The job is to hang a spinning-cup atomiser on the lower end of its carrying tube. Set z = 0 on the top face of the atomiser's plastic body, z up.

The body is 30 mm across, with an M26 x 1 internal thread 10 mm deep. Inside it, the motor's plug socket reaches up to z = -8.5, so nothing may go lower than that. The tube is 16 mm outside, 10 mm inside, and its end stands at z = 6. It has a dimple 3.1 mm wide and 1 mm deep at z = 16. A 4 x 7 mm plug on two wires comes down the tube to the motor.

The body must unscrew for a motor change. It may be pushed with 50 N sideways at z = -71. The place is always wet with spray. 300 are needed each year.

The motor's plug sets the length below: the M26 thread stops at 8 mm, half a millimetre above the socket. A groove at its root lets the flange seat flat on the body. The flange is 28 mm across, just inside the body's edge, and spreads the load on the plastic.

I turn the piece from 6061 and anodise it. The thread will be undone often, and metal in plastic doesn't seize.

Above the flange is a 22 mm barrel with a seat for the tube, 16.1 mm wide and 20 mm deep, for epoxy. A push on the body makes 50 N x 97 mm = 4.9 N m at the barrel's top, which the deep seat takes. An M3 set screw in the tube's dimple backs up the bond. The barrel's wall of nearly 3 mm gives it thread enough.

The top tapers to 18 mm. A 12 mm bore at the bottom lets the plug through.

The part in CadQuery (millimetres):

```python
"""Ferrule."""

import cadquery as cq

STEM_D = 16
NOZZLE_WAY = 12
FERRULE_D, FERRULE_TOP, FERRULE_FLANGE_T, FERRULE_SEAT = 22, -164, 2, 20
SET_SCREW_EDGE = 10
BODY_TOP = -190
BODY_D = 30
BODY_THREAD = 26
BODY_THREAD_L = 8


def half_section(points):
    """A turned piece's outline as (radius, height) points."""
    return cq.Workplane("XZ").polyline(points).close()


STEM_BORE = STEM_D + 0.1
FERRULE_H = FERRULE_TOP - BODY_TOP
FERRULE_RELIEF = (24.4, 1.5)  # diameter and width
FERRULE_OUTSIDE = [(BODY_THREAD / 2 - 0.7, -BODY_THREAD_L), (BODY_THREAD / 2, 0.7 - BODY_THREAD_L), (BODY_THREAD / 2, 0), (BODY_D / 2 - 1, 0), (BODY_D / 2 - 1, FERRULE_FLANGE_T), (FERRULE_D / 2, FERRULE_FLANGE_T),
                   (FERRULE_D / 2, FERRULE_H - 4), (FERRULE_D / 2 - 2, FERRULE_H)]

seat = cq.Workplane("XY", origin=(0, 0, FERRULE_H)).circle(STEM_BORE / 2).extrude(-FERRULE_SEAT)
relief = cq.Workplane("XY").circle(BODY_D).circle(FERRULE_RELIEF[0] / 2).extrude(-FERRULE_RELIEF[1])
set_screw = cq.Workplane("YZ", origin=(0, 0, FERRULE_H - SET_SCREW_EDGE)).circle(3 / 2).extrude(FERRULE_D)

ferrule = (
    half_section([(NOZZLE_WAY / 2, -BODY_THREAD_L), *FERRULE_OUTSIDE, (NOZZLE_WAY / 2, FERRULE_H)])
    .revolve(360, (0, 0, 0), (0, 1, 0))
    .cut(seat)
    .cut(relief)
    .cut(set_screw)
)

result = ferrule
```
